- Holds a rover's emergency stop button, facing up, behind the top front rail of its frame.
- Datum: the button's seat, on its axis; y forward, z up.
- Rail: rear face at y = 22 mm, from z = -26 to -6, with an M4 nut slot along x at z = -16.
- Button: Ø30 head; Ø16 threaded body for panels up to 3.5 mm thick; Ø20 collar above; Ø20 fixing ring below. Under that is a contact block 20 x 20 mm, with tabs down to z = -34.
- The contacts are wired from below, and the fixing screws must be reachable from behind with the button in place.
- A hand may strike it with 150 N.
- Dry, dusty surroundings. 20 a year.

Striking the button bends the seat about the rail, 20.5 mm from the button's axis: 150 x 20.5 = 3.1 N m. This moment runs down to the screw holes, where 37 mm of the 46 mm wide, 3 mm thick 5052 remain: 55 mm³, so 56 MPa. A blow on the head's far rim, 15 mm further out, makes that 96 MPa. At 2 mm it would be 216 MPa, past the yield near 190; above 3.5 mm the button no longer fits.

The bracket is an L, laser-cut and bent once with a 4 mm radius. Its leg lies on the rail's rear face and ends level with the rail's underside. The seat is 44 mm long, with a 16.2 mm hole in the middle.

The two screws sit at x = ±16 mm. The contact block reaches only x = ±10, so a key passes it on either side. The seat's free corners are rounded to 10 mm, because hands come down on them in a hurry; the leg's corners have 3 mm.

The part in build123d (millimetres):

```python
"""Stop bracket. Origin: under the button's collar. It hangs on the rear face of the top front rail"""

from build123d import *

CLEAR = {3: 3.4, 4: 4.5, 5: 5.5, 10: 10.5}
SHEET = 2
BEND_R = 2
CORNER_R = 3
PROFILE = 20
LONG_RAIL = 300
CORNER_POST = 100
CLEARANCE = 75
HALF = PROFILE / 2
RAIL_Y = (HALF, LONG_RAIL + 3 * HALF)
RAIL_Z = (CLEARANCE + HALF, CLEARANCE + CORNER_POST + 3 * HALF)
CAGE_TOP, CAGE_UNDER = RAIL_Z[1] + HALF, RAIL_Z[1] - HALF
STOP_AT, STOP_BUTTON_HOLE = (41, 298, CAGE_TOP + 6), 16.2  # the button's seat on the rover, from its middle, the frame's rear face and the ground
STOP_W, STOP_T, STOP_BEND_R, STOP_FIX_X = 46, 3, 4, 16  # its bracket
SIDES = (1, -1)


def outline(points, radius=0):
    with BuildSketch() as sketch:
        with BuildLine():
            Polyline(*points, close=True)
        make_face()
        if radius:
            fillet(sketch.vertices(), radius)
    return sketch.sketch


def folded(*middle, thick=SHEET, bend=BEND_R):
    """The section of a sheet that is bent along this middle line."""
    points = [Vector(*p) for p in middle]
    ways = [(b - a).normalized() for a, b in zip(points, points[1:])]
    normals = [Vector(-w.Y, w.X) for w in ways]
    mitres = [normals[0], *((a + b) / (1 + a.dot(b)) for a, b in zip(normals, normals[1:])), normals[-1]]
    faces = {side: [p + m * side * thick / 2 for p, m in zip(points, mitres)] for side in SIDES}
    with BuildSketch() as sketch:
        add(outline(faces[1] + faces[-1][::-1]))
        for k in range(1, len(points) - 1):
            inside = 1 if ways[k - 1].cross(ways[k]).Z > 0 else -1
            for side, radius in ((inside, bend), (-inside, bend + thick)):
                fillet(sketch.vertices().sort_by_distance(faces[side][k])[0], radius)
    return sketch.sketch


rail, mid = RAIL_Y[1] - HALF - STOP_AT[1], STOP_T / 2
with BuildPart() as bracket:
    with BuildSketch(Plane.YZ):
        add(folded((-rail, -mid), (rail - mid, -mid), (rail - mid, CAGE_UNDER - STOP_AT[2]), thick=STOP_T, bend=STOP_BEND_R))
    extrude(amount=STOP_W / 2, both=True)
    fillet(bracket.edges().filter_by(Axis.Z).group_by(Axis.Y)[0], HALF)
    fillet(bracket.edges().filter_by(Axis.Y).group_by(Axis.Z)[0], CORNER_R)
    Hole(STOP_BUTTON_HOLE / 2, STOP_T)
    with Locations(*[Plane((s * STOP_FIX_X, rail, RAIL_Z[1] - STOP_AT[2]), z_dir=(0, 1, 0)) for s in SIDES]):
        Hole(CLEAR[4] / 2, STOP_T)

result = bracket.part
```
